- A pupil works a toy's mouth with a 10 ml syringe. This part limits the plunger's travel both ways, so that the toy is never strained.
- Datum: the outer face of the plunger's thumb pad, measuring toward the barrel.
- The pad is a disc 19 mm across and 2 mm thick. The stem behind it is up to 14 mm wide.
- The barrel is 17.6 mm outside, and its finger flange is 36 mm long.
- Mouth open: the flange's near face is at 59.6 mm and must be stopped there.
- Mouth shut: the flange's far face is at 74.6 mm and must be stopped there.
- Load: 30 N, push or pull.
- It moves with the plunger and goes on sideways after the syringe is filled, without tools.
- 2,000 a year; no moulds.

One flat plate can do both jobs if it rides on the pad and reaches round the flange. I rout it from 5 mm plywood, because its narrow bars run both ways and solid wood would split across one of them.

A 1.9 mm slot grips the 2 mm pad. From there a fork 14.6 mm wide straddles the stem, and its feet meet the flange at 59.6 mm. Beyond them is a window 38 mm wide, closed by two hooks at 74.6 mm. The hooks leave an 18.2 mm mouth for the barrel, so each overlaps the flange by about 9 mm.

The bars round the window are 5 mm wide. If the 30 N pull sits at the hooks' tips, the rounded corners see about 11 MPa, which plywood carries. Every opening goes straight through, so the plate drops over the syringe from the side.

The part in OpenSCAD (millimetres):

```openscad
// Jaw stop. It reaches on round the flange, which runs in its window.
//
// x runs from the piston toward the thumb pad, whose outer face, the brief's datum, is at x = 98.

$fn = 96;
eps = 0.01;

PLY = 5;
PLAY = 0.3;  // on each side of the stem and of the barrel
BARREL = 17.6;
BARREL_LENGTH = 74;
FLANGE_LENGTH = 36;
FLANGE_THICKNESS = 2;
FINGER_RIB_HEIGHT = 0.4;
PLUNGER_LENGTH = 98;
RIB_WIDTH = 14;
PAD_THICKNESS = 2;
SLOT_LENGTH = 22;
SLOT_WIDTH = 1.9;
LINE_TRAVEL = 0.42;  // mm of plunger travel for a degree of the jaw; the mean of 0.38 to 0.46
JAW_RANGE = [0, 30];
JAW_PUSH = LINE_TRAVEL * JAW_RANGE[0];
JAW_DRAW = LINE_TRAVEL * JAW_RANGE[1];
JAW_HAND_FILL = 36;
STOP_HEAD = PLUNGER_LENGTH + 10;
STOP_HALF = 17;
STOP_BAR = 5;
STOP_CORNER = 3;
STOP_FORK = RIB_WIDTH + 2 * PLAY;
STOP_WINDOW = FLANGE_LENGTH + 2;
STOP_MOUTH = BARREL + 2 * PLAY;
JAW_STOP_FOOT = BARREL_LENGTH + FINGER_RIB_HEIGHT - JAW_HAND_FILL + JAW_PUSH;
JAW_STOP_HOOK = BARREL_LENGTH - FLANGE_THICKNESS - JAW_HAND_FILL - JAW_DRAW;
JAW_STOP = [  // x, y, corner radius
    [JAW_STOP_HOOK - STOP_BAR, STOP_WINDOW / 2 + STOP_BAR, 2 * STOP_CORNER],
    [JAW_STOP_FOOT + STOP_BAR, STOP_WINDOW / 2 + STOP_BAR, STOP_CORNER],
    [JAW_STOP_FOOT + 3 * STOP_BAR, STOP_HALF, STOP_CORNER],
    [STOP_HEAD, STOP_HALF, STOP_CORNER],
];

function unit(v) = v / norm(v);

// An outline that is symmetric about x, from its half.
function both_halves(half) = concat(
    half,
    [for (k = [len(half) - 1 : -1 : 0]) [half[k][0], -half[k][1], half[k][2]]]
);

// The arc that rounds the corner at point, between its neighbours.
function corner_arc(before, point, after, radius) =
    let (
        back = unit(before - point),
        on = unit(after - point),
        half = acos(back * on) / 2,
        centre = point + unit(back + on) * radius / sin(half),
        start = point + back * radius / tan(half) - centre,
        first = atan2(start[1], start[0]),
        sweep = sign(cross(-back, on)) * (180 - 2 * half),
        steps = ceil($fn * abs(sweep) / 360)
    )
    [for (i = [0 : steps])
        let (a = first + sweep * i / steps)
        centre + radius * [cos(a), sin(a)]];

// The face inside a list of corners, each rounded to its radius.
module outline(corners) {
    n = len(corners);
    points = [for (c = corners) [c[0], c[1]]];
    polygon([
        for (k = [0 : n - 1])
            each corner_arc(points[(k + n - 1) % n], points[k], points[(k + 1) % n], corners[k][2])
    ]);
}

// It takes a thumb pad at that point, and lets the plunger's stem out toward -x.
module t_slot(pad, neck) {
    translate(pad) {
        hull()
            for (side = [-1, 1])
                translate([0, side * (SLOT_LENGTH - SLOT_WIDTH) / 2])
                    circle(d = SLOT_WIDTH);
        translate([-PLUNGER_LENGTH, -neck / 2])
            square([PLUNGER_LENGTH, neck]);
    }
}

// A fork beside a plunger's stem, whose feet meet the barrel's flange.
module stop(half) {
    difference() {
        outline(both_halves(half));
        t_slot([PLUNGER_LENGTH - PAD_THICKNESS / 2, 0], STOP_FORK);
    }
}

linear_extrude(PLY)
    difference() {
        stop(JAW_STOP);
        translate([JAW_STOP_HOOK, -STOP_WINDOW / 2])
            square([JAW_STOP_FOOT - JAW_STOP_HOOK, STOP_WINDOW]);
        translate([JAW_STOP_HOOK - STOP_BAR - eps, -STOP_MOUTH / 2])
            square([STOP_BAR + 2 * eps, STOP_MOUTH]);
    }
```
